Each of a motor's 36 stator slots needs a closure that keeps the wires from coming out toward the rotor.

- Core 200 mm long, bore 90 mm. The slot's mouth is 2.6 mm wide; behind it the slot is 4.0 mm wide at radius 47 mm and 4.7 mm at 51 mm.
- A 0.3 mm insulating liner covers the slot's sides from radius 47 mm outward and stands 3 mm out of each end of the core.
- The closure goes in lengthwise after winding. Nothing may stand inside the bore.
- It insulates wires from core at voltage pulses of about 1,200 V.
- The winding reaches 155 °C and is dipped in resin and baked at 150 °C.
- 72,000 a year.

The wires must be held in and also insulated right up to the slot's mouth. A flat strip would leave a path past its edges to the iron. So this is a U of film, its round back toward the mouth and its legs running outward inside the liner. The legs overlap the liner by about 3.4 mm, which closes the path.

The back is 3.5 mm wide, so it can't pass the 2.6 mm mouth, and its crown stays 0.9 mm outside the bore. At 206 mm it is as long as the liner and covers the wires where they leave the core.

PPSU keeps its shape at 155 °C and withstands several kilovolts at 0.3 mm. Strips are die cut from flat film and folded hot over a form, which suits 72,000 a year. The resin later fixes them.

CAD program (OpenSCAD, mm):

```openscad
// Slot wedge. Caps the coil, inside the liner's legs.

$fn = 96;
eps = 0.01;

STACK_L = 200;
SLOTS = 36;
TOOTH_W = 4.2;
FILM_T = 0.3;
LINER_CUFF = 3;
// the centre of a wedge's fold, and the end of its legs, which lap inside the liner
WEDGE_R = 47.7;
WEDGE_END_R = 51;

half = 180 / SLOTS;

function slot_half_width(r, inset = 0) =
    r * tan(half) - (TOOTH_W / 2 + inset) / cos(half);

// The radius of a round end that touches both teeth.
function fold_radius(centre, inset = 0) =
    centre * sin(half) - TOOTH_W / 2 - inset;

// Part of a stator slot along +x, between parallel teeth: from the radius start to a round end about centre.
module slot_shape(start, inset, centre) {
    r = fold_radius(centre, inset);
    w = slot_half_width(start, inset);
    steps = $fn / 2;
    polygon(concat(
        [[start, w]],
        [for (i = [0 : steps])
            let (a = 90 + half + i * (180 - 2 * half) / steps)
            [centre + r * cos(a), r * sin(a)]],
        [[start, -w]]
    ));
}

start = WEDGE_END_R;
inset = FILM_T;
centre = WEDGE_R;

linear_extrude(height = STACK_L + 2 * LINER_CUFF, center = true)
    difference() {
        slot_shape(start, inset, centre);
        slot_shape(start + eps, inset + FILM_T, centre);
    }
```
